- Supports the free upper end of a fixed gear pin in the moulded nylon cover of a servo.
- The pin is hardened steel, 2.00 mm across. It doesn't turn, but the cover must slide onto it by hand.
- Datum: the face of the cover's boss. The boss is 7.2 mm across, with 2.15 mm of depth for a pocket, which may be sized to suit.
- A gear turning on the pin ends 0.4 mm in front of that face. Its end should run against this part, with about 0.1 mm of play.
- Side load at stall: up to 300 N.
- Greased and warm.
- Two in each servo, 40,000 a year.

The pin alone would press on the nylon with 300 / (2 x 2.1) = 71 MPa. A body 4.4 mm across spreads that to 300 / (4.4 x 2.1) = 32 MPa, so a metal bush is worth its cost. It still leaves 1.4 mm of nylon round it in the boss.

Brass C360 suits bar turning at this number, and the gear's end can rub on it. The seat is knurled to bite into the plastic, and its end is chamfered to start straight.

The body is 2.1 mm long. A flange 5.2 mm across and 0.3 mm thick stops it at the boss's face, takes the gear's end and leaves the 0.1 mm of play.

The bore is reamed to 2.005 mm. That slides onto the pin by hand yet adds little tilt to the gear. A small chamfer at the flange finds the pin when the cover goes on.

CAD program (FreeCAD, mm):

```python
"""Bush."""

import FreeCAD as App
import Part
from FreeCAD import Vector

EDGE = 0.15
BUSH_BORE = 2.005
BUSH_D, BUSH_L, BUSH_FLANGE_D, BUSH_FLANGE = 4.4, 2.1, 5.2, 0.3


def turned(*points):
    """Revolves a profile of (diameter, z) about z."""
    section = [Vector(d / 2, 0, z) for d, z in points]
    face = Part.Face(Part.makePolygon(section + section[:1]))
    return face.revolve(Vector(0, 0, 0), Vector(0, 0, 1), 360)


def bush_part(bore_d):
    """The flange's shoulder is at z = 0. The seat is knurled, to bite into its moulded pocket; the knurl is not drawn, and BUSH_D is the size over it."""
    return turned((bore_d, -BUSH_L), (BUSH_D - 0.4, -BUSH_L), (BUSH_D, 0.2 - BUSH_L), (BUSH_D, 0),
                  (BUSH_FLANGE_D, 0), (BUSH_FLANGE_D, BUSH_FLANGE),
                  (bore_d + 2 * EDGE, BUSH_FLANGE), (bore_d, BUSH_FLANGE - EDGE))


result = bush_part(BUSH_BORE)
Part.show(result)
```
